Two free-swinging blades cut the grass under a mower. This part spins with the engine and carries them.

Interfaces, from the shaft's centre:
- Hub above: a 38 mm pilot, 8 mm long, and four M8 threads on a 60 mm circle.
- Blade pivots: two, opposite each other at 190 mm. Each blade hangs below on an M12 bolt with a collar 4.7 mm long, and a lock nut goes on top.
- The blades must turn freely all the way round.

Duty: 3000 rpm and 14 N m. Each blade with its bolt pulls outward with 4.5 kN. Stones will hit the blades.

Keep within a radius of 230 mm. It must balance without added weights. 500 a year.

At 3000 rpm the bar's own mass pulls harder than the blades. Each half weighs about 0.8 kg with its centre near 97 mm, so it pulls 0.8 × 314² × 0.097 = 7.7 kN. With the blade's 4.5 kN that makes about 12 kN at the hub. The weakest section runs through the pilot hole and two bolt holes and keeps 240 mm² of metal, so the straight pull makes about 51 MPa. The blades hang below the bar, and their pull acts about 9 mm under the middle of the plate, so it also bends the bar with 4500 × 9 = 40 500 N mm. The same section, 30 mm wide and 8 mm thick, has a modulus of 30 × 8² / 6 = 320 mm³, so bending adds up to 127 MPa if the hub's flange takes none of it. Together that is 178 MPa at most. S355 yields at 355 MPa, so half is left in reserve for stones.

The bar is laser-cut from flat 8 mm plate, as thick as the pilot is long. Its outline is a shallow S, the same after half a turn, so it balances by its shape. The ends are 48 mm wide and leave 18 mm of steel outside each pivot hole.

Those holes are tapped M12, so the bolt holds in the bar as well as in its lock nut. The threads, the pilot hole and the clamped faces at the hub and the pivots are masked for the powder coat. A coat of 0.08 mm on the hole's wall would take 0.16 mm of its 0.2 mm play on the pilot, and under a clamped face it creeps and lets the bolts go slack.

The model, in FreeCAD:

```python
"""Carrier bar."""

import math

import FreeCAD as App
import Part
from FreeCAD import Vector

SIDES = (-1, 1)  # left, right


def pair(width, centre=(0, 0)):
    return [(centre[0] + i * width / 2, centre[1]) for i in SIDES]


def tangent_arc(start, end, tangent):
    chord = end - start
    along = Vector(chord).normalize()
    # the middle of the arc lies on the bisector of tangent and chord
    bisector = (Vector(tangent).normalize() + along).normalize()
    middle = start + bisector * (chord.Length / 2 / bisector.dot(along))
    return Part.Arc(start, middle, end).toShape()


ARM_T = 8
CLEAR = {3: 3.4, 4: 4.5, 5: 5.5, 6: 6.6, 8: 9, 10: 11}
BAR_REACH = 190
BAR_END_R = 24
BAR_PCD = 60
HUB_PILOT = 38

edges = []
for s in SIDES:
    waist_end = Vector(-s * 70, s * 28, 0)
    tip = Vector(s * BAR_REACH, s * BAR_END_R, 0)
    waist = Part.Arc(
        Vector(-s * BAR_REACH, s * BAR_END_R, 0), Vector(-s * 130, s * 18, 0), waist_end
    ).toShape()
    edges.append(waist)
    edges.append(tangent_arc(waist_end, tip, waist.tangentAt(waist.LastParameter)))
    edges.append(
        Part.Arc(
            tip,
            Vector(s * (BAR_REACH + BAR_END_R), 0, 0),
            Vector(s * BAR_REACH, -s * BAR_END_R, 0),
        ).toShape()
    )
bar = Part.Face(Part.Wire(edges)).extrude(Vector(0, 0, ARM_T))

holes = [Part.makeCylinder(HUB_PILOT / 2 + 0.1, ARM_T + 2, Vector(0, 0, -1))]
for i in range(4):
    a = math.radians(90 * i)
    centre = Vector(BAR_PCD / 2 * math.cos(a), BAR_PCD / 2 * math.sin(a), -1)
    holes.append(Part.makeCylinder(CLEAR[8] / 2, ARM_T + 2, centre))
for x, y in pair(2 * BAR_REACH):
    holes.append(Part.makeCylinder(6, ARM_T + 2, Vector(x, y, -1)))  # M12

result = bar.cut(holes)
Part.show(result)
```
